A sprung detent in a toy drone's arm holds the motor pod open or folded; design the piece between spring and pod. Measure outward from the spring's end.

The spring, 4.4 mm across in 0.7 mm wire, pushes with 16 to 33 N. The pod's hinge is 12.3 mm out and 0.9 mm below the spring's axis. On it turn two round cams of 3.9 mm radius, each from 1.3 to 4.2 mm either side of the middle. Their main notch is a V, 1.25 mm deep, with flanks at 37° to the tangent.

A fixed post, 3.2 mm across, stands in the middle at 4.1 mm. Two leads cross at 8.3 mm, within 1.4 mm of the middle. The channel is 8.6 mm wide and, from 1.9 mm out, 3.6 mm high about the hinge's level.

The stroke is 1.2 mm inward and 0.3 mm outward. Yearly need: 400,000.

The post and the leads occupy the middle, and the cams lie either side of it, so the plunger is a fork. Two tines, each from 1.9 to 4.2 mm off the middle, pass the post with 0.3 mm to spare and leave the leads their way.

It slides under load on plastic cams, so I choose acetal. It is small and simple, and is moulded without slides.

Each tine ends in a wedge with the notch's own 37° flanks and a 1 mm nose radius, so it seats on a flank and takes up the hinge's play. The tines are 3.4 mm high, 0.2 mm less than the channel.

A crosshead 1.6 mm thick and 4.8 mm high joins them and seats the spring. Even if all 33 N sat at its middle, it would bend at under 25 MPa. A tapered pip, 2.8 mm at its base, centres the spring's 3 mm bore.

The part in FreeCAD (millimetres):

```python
"""Pod plunger. A crosshead with a pip for the spring, and two tines with wedge noses; z runs outward along the spring's axis, from its seat, and x points down."""

import math
import FreeCAD as App
import Part
from FreeCAD import Vector

PIN_DRAFT = 0.7
HINGE_U = 27
HINGE_Z = 28.7
ARM_HALF = 6.9
EAR_V = (1.3, 4.2)
FLANK = 37
NOSE_R = 1
NOTCH_DEPTH = 1.25
EAR_R = 3.9
SPRING_WIRE = 0.7
SPRING_D = 4.4
SPRING_U = (5.7, 14.7)
SPRING_Z = 29.6
CROSSHEAD = 1.6
TINE_V = 1.9
TINE_HALF = 1.7


def tan(degrees):
    return math.tan(math.radians(degrees))


def outline(x0, x1, y0, y1, z, inset=0.0):
    """A level rectangle, moved in by inset."""
    x0, x1, y0, y1 = x0 + inset, x1 - inset, y0 + inset, y1 - inset
    return Part.makePolygon([Vector(x0, y0, z), Vector(x1, y0, z), Vector(x1, y1, z), Vector(x0, y1, z), Vector(x0, y0, z)])


def block(x0, x1, y0, y1, z0, z1, draft=0.0):
    (x0, x1), (y0, y1) = sorted((x0, x1)), sorted((y0, y1))
    if draft:
        return Part.makeLoft([outline(x0, x1, y0, y1, z0), outline(x0, x1, y0, y1, z1, (z1 - z0) * tan(draft))], True, True)
    return Part.makeBox(x1 - x0, y1 - y0, z1 - z0, Vector(x0, y0, z0))


def peg(x, y, d, z0, z1, draft=PIN_DRAFT):
    """A boss or a core pin, d across at z0, narrowing toward z1."""
    length = abs(z1 - z0)
    return Part.makeCone(d / 2, d / 2 - length * tan(draft), length, Vector(x, y, z0), Vector(0, 0, z1 - z0))


def wedge(x, nose):
    """A section with a rounded nose, drawn out to both sides along y."""
    y = -ARM_HALF
    shoulder = nose - 4 * tan(FLANK)
    dx = NOSE_R * math.sin(math.radians(FLANK))
    dz = dx * tan(FLANK)
    top = nose - NOSE_R / math.cos(math.radians(FLANK)) + NOSE_R
    right, left = Vector(x + dx, y, nose - dz), Vector(x - dx, y, nose - dz)
    sides = Part.makePolygon([left, Vector(x - 4, y, shoulder), Vector(x - 4, y, 0), Vector(x + 4, y, 0), Vector(x + 4, y, shoulder), right])
    arc = Part.Arc(right, Vector(x, y, top), left).toShape()
    return Part.Face(Part.Wire(sides.Edges + [arc])).extrude(Vector(0, 2 * ARM_HALF, 0))


x, nose = SPRING_Z - HINGE_Z, HINGE_U - EAR_R + NOTCH_DEPTH - SPRING_U[1]
tines = [
    block(x - TINE_HALF, x + TINE_HALF, side * TINE_V, side * EAR_V[1], CROSSHEAD, nose, PIN_DRAFT).common(wedge(x, nose))
    for side in (1, -1)
]
plunger = block(-SPRING_D / 2, x + TINE_HALF, -EAR_V[1], EAR_V[1], 0, CROSSHEAD)
plunger = plunger.multiFuse(tines + [peg(0, 0, SPRING_D - 2 * SPRING_WIRE - 0.2, 0, -1.5, 10)])

result = plunger.removeSplitter()
Part.show(result)
```
